When our circuit breaker closes, its 22 mm main shaft must stretch the opening spring and lower a bar that blocks the racking crank's socket. One crank on the shaft does both.

From the shaft's axis, with the breaker open and angles from straight back, upward positive:
- spring pin: 24 mm at -125°
- bar's pin: 26 mm at 160°

Both pins have 6 mm seats. Closing turns the shaft by +50°. A steel plate stands 15 mm behind the axis.

Across the breaker, measured from its middle, the bar ends at 79.5 mm and the coils of the spring begin at 85.75 mm. The crank runs between them. The spring's line of pull is at 96 mm.

The spring pulls with 235 N when closed, on a lever of 23.5 mm: 235 x 0.0235 = 5.5 N m. Volume is 4,000 a year.

One flat plate with two arms serves both jobs, because the spring lies on one side of it and the bar on the other. Each pin is pressed in from its own side.

The plate is 5 mm thick and uses most of the 6.25 mm between bar and spring. It needs that thickness: the spring pulls 13.5 mm from the plate's middle, so 235 x 13.5 = 3.2 N m tries to tip the pin in its hole.

The hub's radius of 14.5 mm leaves a 3.5 mm ring round the shaft for the weld, and clears the plate behind by 0.5 mm. Both arms end in a 6.5 mm radius, again 3.5 mm of steel round the 6 mm holes. The end of the spring's arm comes within 2.3 mm of the plate as the breaker closes.

S355 suits the weld. At 4,000 a year the outline is laser-cut and the holes reamed, which saves a press tool. The crank is zinc plated with its shaft.

CAD program (FreeCAD, mm):

```python
"""Spring crank, about the shaft's axis: y runs back and z up.

x = 0 is the face toward the bar, 80 mm from the breaker's middle; x runs on toward the spring.
"""

import math

import FreeCAD as App
import Part
from FreeCAD import Vector


def polar(centre, radius, angle):
    a = math.radians(angle)
    return centre + Vector(0, radius * math.cos(a), radius * math.sin(a))


HUB = Vector(0, 0, 0)
PLY_T = 5
MAIN_D = 22
CRANK_HUB = 14.5
SPRING_CRANK = (24, -125)
LOCK_CRANK = (26, 160)
EYE_R = 6.5
EYE_HOLE_D = 6


def spread(arm):
    """Angle from an arm to the points where its tangents touch the circles."""
    return math.degrees(math.acos((CRANK_HUB - EYE_R) / arm[0]))


def arc(centre, radius, start, end):
    return Part.Arc(
        polar(centre, radius, start),
        polar(centre, radius, (start + end) / 2),
        polar(centre, radius, end),
    ).toShape()


def holes(d, *centres):
    return [Part.makeCylinder(d / 2, PLY_T, c, Vector(1, 0, 0)) for c in centres]


spring_eye = polar(HUB, *SPRING_CRANK)
lock_eye = polar(HUB, *LOCK_CRANK)

# Directions of the tangent points, the same on the hub and on the eye
spring_in = SPRING_CRANK[1] - spread(SPRING_CRANK)
spring_out = SPRING_CRANK[1] + spread(SPRING_CRANK)
lock_out = LOCK_CRANK[1] - spread(LOCK_CRANK)
lock_in = LOCK_CRANK[1] + spread(LOCK_CRANK)

# The inner tangents of the two arms meet in the crotch between them
half = (lock_in - (spring_in + 360)) / 2
crotch = polar(HUB, CRANK_HUB / math.cos(math.radians(half)), lock_in - half)

outline = Part.Wire([
    arc(HUB, CRANK_HUB, spring_out, lock_out),
    Part.makeLine(polar(HUB, CRANK_HUB, lock_out), polar(lock_eye, EYE_R, lock_out)),
    arc(lock_eye, EYE_R, lock_out, lock_in),
    Part.makeLine(polar(lock_eye, EYE_R, lock_in), crotch),
    Part.makeLine(crotch, polar(spring_eye, EYE_R, spring_in)),
    arc(spring_eye, EYE_R, spring_in, spring_out),
    Part.makeLine(polar(spring_eye, EYE_R, spring_out), polar(HUB, CRANK_HUB, spring_out)),
])

# A flat piece, from x = 0 to PLY_T
blank = Part.Face(outline).extrude(Vector(PLY_T, 0, 0))

result = blank.cut(holes(MAIN_D, HUB) + holes(EYE_HOLE_D, spring_eye, lock_eye))
Part.show(result)
```
